The motor of a small drill press hangs behind the machine and swings about an upright axis to slacken or tighten the belt. This part joins it to the cast head. The datum is the pivot axis, at the top of the lower lug.
- Two lugs with M8 pivot bolts; their top faces are at heights 0 and 68 mm.
- Motor foot: a flat face 15 mm behind the axis, with four M6 threads at 16 and 60 mm to the side and heights 15 and 55 mm.
- A domed plastic pad, 12 mm across, pushes backward with 40 to 105 N at 76.5 mm to the side, height 53 mm. It slides on this part as the motor swings.
- Swing: 12 degrees each way.
- Motor: 3.7 kg. The belt pulls it forward with about 150 N, 38 mm to the side of the axis and 102 to 142 mm up.
- Workshop dust; 5,000 a year.

The lugs and the motor's foot are flat, and the pad needs a flat face to slide on, so one piece of sheet does the job. It is pierced and blanked from 2.5 mm DC01, and two ears are bent forward, both the same way.

Each ear lies on top of its lug. The motor's weight then rests on iron, and the M8 bolts take the sideways forces. The ears are 17 mm wide with 8.3 mm holes, enough play to turn on the bolts.

The upright leaf sits flat against the motor's foot, with four 6.6 mm holes. It runs on to 86 mm from the pivot. The pad's contact moves about 2 mm outward toward either end of the swing, and so stays well on the sheet.

The leaf's upper and lower edges are set 7 mm in from the ears' outer faces. The bends take up 5 mm, so they end 2 mm short of the leaf and the sheet does not tear at the corner.

CAD program (FreeCAD, mm):

```python
"""Motor plate. Two ears, bent forward, lie on the head's lugs; the origin is the pivot, under the lower ear."""

import math

import FreeCAD as App
import Part
from FreeCAD import Vector

X = Vector(1, 0, 0)
Z = Vector(0, 0, 1)
CLEAR = {3: 3.4, 4: 4.5, 5: 5.5, 6: 6.6, 8: 9, 10: 10.5, 12: 12.5}  # clearance holes
PIVOT_X = -27
PIVOT_Y = -38
PIVOT_LUGS_Z = (405, 473)
MOTOR_FOOT_X, MOTOR_PLATE_T, MOTOR_PLATE_HALF = -42, 2.5, 48
EAR_X, EAR_Y, EAR_R, EAR_HOLE, LEAF_INSET = 9, 7, 8, 8.3, 7
MOTOR_SCREWS = [(y, z) for y in (-22, 22) for z in (420, 460)]


def level(z):
    """Plan view at a height: (x, y), facing up."""
    return App.Placement(Vector(0, 0, z), App.Rotation())


def side(y):
    """Side view: (x, z), facing -y."""
    return App.Placement(Vector(0, y, 0), App.Rotation(X, 90))


def front(x):
    """Front view: (y, z), facing +x."""
    return App.Placement(Vector(x, 0, 0), App.Rotation(Vector(1, 1, 1), 120))


def outline(*corners):
    """A polygon; a corner's third number rounds it."""
    points = [Vector(c[0], c[1], 0) for c in corners]
    bends = []
    for i, (corner, point) in enumerate(zip(corners, points)):
        if len(corner) < 3 or not corner[2]:
            bends.append([point])
            continue
        radius = corner[2]
        before = (points[i - 1] - point).normalize()
        after = (points[(i + 1) % len(points)] - point).normalize()
        half = before.getAngle(after) / 2
        setback = radius / math.tan(half)
        middle = point + (before + after).normalize() * (radius / math.sin(half) - radius)
        bends.append([point + before * setback, middle, point + after * setback])
    edges = []
    for bend, following in zip(bends, bends[1:] + bends[:1]):
        if len(bend) == 3:
            edges.append(Part.Arc(*bend).toShape())
        edges.append(Part.LineSegment(bend[-1], following[0]).toShape())
    return Part.Face(Part.Wire(edges))


def extruded(plane, depth, *corners):
    """An outline, extruded the way its view faces."""
    return outline(*corners).extrude(Z * depth).transformed(plane.toMatrix())


def bore(at, way, d, depth):
    return Part.makeCylinder(d / 2, depth, Vector(*at), way)


MOTOR_PLATE_H, MOTOR_PLATE_BACK = PIVOT_LUGS_Z[1] - PIVOT_LUGS_Z[0] + MOTOR_PLATE_T, MOTOR_FOOT_X - PIVOT_X
MOTOR_PLATE_Y = (-MOTOR_PLATE_HALF - PIVOT_Y, MOTOR_PLATE_HALF - PIVOT_Y)


def motor_plate_fold():
    """The section of the sheet, from the lower ear's tip to the upper's and back along the inside."""
    t, back, top = MOTOR_PLATE_T, MOTOR_PLATE_BACK, MOTOR_PLATE_H
    outside = (EAR_X, 0), (back, 0, 2 * t), (back, top, 2 * t), (EAR_X, top)
    inside = (EAR_X, top - t), (back + t, top - t, t), (back + t, t, t), (EAR_X, t)
    return outside + inside


def motor_plate_leaf():
    """The part that carries the motor, as (y, z)."""
    low, high, bend = LEAF_INSET, MOTOR_PLATE_H - LEAF_INSET, 2 * MOTOR_PLATE_T
    return (EAR_Y, bend), (EAR_Y, low, 1.5), (MOTOR_PLATE_Y[1], low, 5), (MOTOR_PLATE_Y[1], high, 5), (EAR_Y, high, 1.5), (EAR_Y, MOTOR_PLATE_H - bend)


back, near, leaf = MOTOR_PLATE_BACK, MOTOR_PLATE_Y[0], motor_plate_leaf()
plate = extruded(side(EAR_Y), EAR_Y - near, *motor_plate_fold())
plate = plate.common(extruded(level(0), MOTOR_PLATE_H, (back, near), (EAR_X, near, EAR_R), (EAR_X, EAR_Y, EAR_R), (back, EAR_Y)))
plate = plate.fuse(extruded(front(back), MOTOR_PLATE_T, (0, leaf[0][1]), *leaf, (0, leaf[-1][1]))).removeSplitter()
plate = plate.cut(bore((0, 0, 0), Z, EAR_HOLE, MOTOR_PLATE_H))
for y, z in MOTOR_SCREWS:
    plate = plate.cut(bore((back, y - PIVOT_Y, z - PIVOT_LUGS_Z[0]), X, CLEAR[6], MOTOR_PLATE_T))

result = plate.removeSplitter()
Part.show(result)
```
